- Lower end of the left shank of a walking exoskeleton; the foot hinges on it. 50 a year.
- Datum: the ankle axis, where it crosses the shank's centre line.
- Hinge: two flanged bushes, 18 mm outside and 11 mm long, flanges bearing 28 mm apart, centred.
- Shank rod: 21.8 mm, bonded, its foot 13 mm up; a 5 mm pin from the front at 26 mm.
- Stop lug on the foot, entering from the inner side to 5 mm past the centre. It is an arc behind the axis on a 26 mm radius, 14 mm wide, with a flat lower end 15° below level, a round upper end centred 7° above, and a 4 mm root radius.
- Travel: 15° toes up, 25° down. An M12 × 16 screw under the lug limits toes-up.
- Toe-lift spring, 24.5 mm behind: 9.8 mm across, 60 mm fitted, on a 10 × 26 mm plunger that presses on the lug; M12 × 12 adjuster above.
- At the shortest leg a 28 mm tube comes down round the rod to 65 mm.
- Load: 160 N m on the stop.

Everything that meets at the ankle sits in one block of 7075. The stop pocket and the bushes' seat are milled in one set-up, so the stop angles are true to the axis.

The lug brings 160 / 0.026 = 6.2 kN. Its arc pocket is 15 mm wide, 0.5 mm clear on each side, and 20 mm deep, which leaves 8 mm of solid wall. Its ends are the stops. A 2.5 mm chamfer at the mouth clears the lug's root radius.

The rod's bore is 22 mm and 39 mm deep, with 4 mm of metal over the 18 mm bush seat. Above 31 mm the block narrows to a boss round the rod. Behind it a barrel rises to 107 mm, with a 10.2 mm bore for plunger and spring and 19 mm of M12 thread on top. Its front stands 1.5 mm behind the tube that comes down at the shortest leg. The lean screw enters from below.

CAD program (OpenSCAD, mm):

```openscad
// Left ankle block.

$fn = 96;
EPS = 0.01;

ANKLE_RANGE = [-25, 15];
DOWEL_TIGHT = 0.02;  // dowel holes are reamed so much under size
TAP_DRILL = 10.2;  // M12

ROD_D = 22;
SOCKET_FLOOR = 3;
SOCKET_PIN_Z = 16;
PIN_D = 5;
PIN_HOLE_D = PIN_D - DOWEL_TIGHT;
ANKLE_W = 28;
ANKLE_FRONT = -14;
ANKLE_BACK = 38;
ANKLE_SHOULDER = 31;
ANKLE_TOP = 52;
ANKLE_FLOOR = 13;
ANKLE_ROUND = 8;

// the foot's stop lug behind the axis; its ends in degrees over the level
LUG_R = 26;
LUG_W = 14;
LUG_FLAT = -15;
LUG_CROWN = 7;
LUG_END = 5;
LUG_PLAY = 0.5;
POCKET_CHAMFER = 2.5;  // the mouth of the lug's pocket clears its root
LIMIT_X = -5;
LIMIT_FACE = 21;
LIMIT_TILT = LUG_FLAT - ANKLE_RANGE[1] / 2;

// for the toe-lift spring
BARREL_Y = 24.5;
BARREL_W = 18;
BARREL_TOP = 107;
ADJUSTER_THREAD = 19;
NOSE_TRAVEL = [3, 21.5];  // of the plunger over the ankle's axis
BUSH_D = 18;
BUSH_SINK = BUSH_D + 1.6;

PIN_AT = SOCKET_PIN_Z - SOCKET_FLOOR;
ARC_STEPS = 48;

function polar(radius, a) = radius * [cos(a), sin(a)];

// Points along an arc; `skip` leaves out so many at each end.
function arc(centre, radius, from, to, skip = 0) =
    [for (i = [skip : ARC_STEPS - skip]) centre + polar(radius, from + (to - from) * i / ARC_STEPS)];

// An arc round the ankle's axis, with a flat lower end and a round upper one, grown by `grow`.
function lug_outline(flat, crown, width, corner, grow = 0) =
    let (
        inner = LUG_R - width / 2,
        outer = LUG_R + width / 2,
        inner_a = flat + asin(corner / (inner + corner)),
        outer_a = flat + asin(corner / (outer - corner))
    )
    concat(
        arc(polar(outer - corner, outer_a), corner + grow, flat - 90, outer_a),
        arc([0, 0], outer + grow, outer_a, crown, 1),
        arc(polar(LUG_R, crown), width / 2 + grow, crown, crown + 180),
        arc([0, 0], inner - grow, crown, inner_a, 1),
        arc(polar(inner + corner, inner_a), corner + grow, inner_a + 180, flat + 270)
    );

function pocket_outline(grow = 0) = lug_outline(
    LUG_FLAT - ANKLE_RANGE[1],
    LUG_CROWN - ANKLE_RANGE[0] - LUG_PLAY / LUG_R * 180 / PI,
    LUG_W + 2 * LUG_PLAY, 3.4, grow);

// The lug's pocket, open to -X with a chamfered mouth.
module pocket() {
    straight = pocket_outline();
    mouth = pocket_outline(POCKET_CHAMFER + EPS);
    n = len(straight);
    polyhedron(
        points = concat(
            [for (p = straight) [LUG_END + 1, p[0], p[1]]],
            [for (p = straight) [-ANKLE_W / 2 + POCKET_CHAMFER, p[0], p[1]]],
            [for (p = mouth) [-ANKLE_W / 2 - EPS, p[0], p[1]]]
        ),
        faces = concat(
            [[for (i = [n - 1 : -1 : 0]) i]],
            [for (k = [0, n], i = [0 : n - 1]) let (j = (i + 1) % n) [k + i, k + j, k + n + j, k + n + i]],
            [[for (i = [0 : n - 1]) 2 * n + i]]
        ),
        convexity = 4
    );
}

// A flat-bottomed hole down from the origin.
module drill(d, depth) {
    translate([0, 0, -depth]) cylinder(d = d, h = depth + EPS);
}

// The block from the side, y to the right and z up.
module side_profile() {
    step = BARREL_Y - BARREL_W / 2;
    hull() {
        for (y = [ANKLE_FRONT + ANKLE_ROUND, ANKLE_BACK - ANKLE_ROUND])
            translate([y, y * tan(LIMIT_TILT) - (LIMIT_FACE - ANKLE_ROUND) / cos(LIMIT_TILT)])
                circle(ANKLE_ROUND);
        translate([ANKLE_FRONT, 0]) square([ANKLE_BACK - ANKLE_FRONT, ANKLE_TOP]);
    }
    translate([step, 0]) square([ANKLE_BACK - step, BARREL_TOP]);
}

// The rod's boss and the spring barrel from above.
module upper_profile() {
    offset(r = -12) offset(delta = 12) {
        circle(ANKLE_W / 2 - 0.2);
        hull()
            for (y = [0, BARREL_Y])
                translate([0, y]) circle(d = BARREL_W - 0.4);
    }
}

difference() {
    rotate([90, 0, 90])
        linear_extrude(ANKLE_W, center = true, convexity = 4) side_profile();

    // above the shoulder it narrows to the rod's boss and the spring barrel
    translate([0, 0, ANKLE_SHOULDER])
        linear_extrude(BARREL_TOP, convexity = 4)
            difference() {
                square(3 * ANKLE_W, center = true);
                upper_profile();
            }

    pocket();

    // rod socket
    translate([0, 0, ANKLE_TOP]) drill(ROD_D, ANKLE_TOP - ANKLE_FLOOR);

    // spring barrel and its adjuster's thread
    translate([0, BARREL_Y, BARREL_TOP]) {
        drill(TAP_DRILL, BARREL_TOP - NOSE_TRAVEL[0]);
        drill(12, ADJUSTER_THREAD);
    }

    // limit screw
    rotate([LIMIT_TILT, 0, 0])
        translate([LIMIT_X, LUG_R, -LIMIT_FACE])
            rotate([180, 0, 0]) drill(12, LIMIT_FACE);

    // bushes, with a lead-in at each end
    rotate([0, 90, 0]) {
        cylinder(d = BUSH_D, h = ANKLE_W + 2 * EPS, center = true);
        for (end = [0, 1])
            mirror([0, 0, end])
                translate([0, 0, ANKLE_W / 2 - (BUSH_SINK - BUSH_D) / 2])
                    cylinder(r1 = BUSH_D / 2, r2 = BUSH_SINK / 2 + EPS, h = (BUSH_SINK - BUSH_D) / 2 + EPS);
    }

    // rod's pin
    translate([0, ANKLE_FRONT, ANKLE_FLOOR + PIN_AT])
        rotate([90, 0, 0]) drill(PIN_HOLE_D, ANKLE_W / 2);
}
```
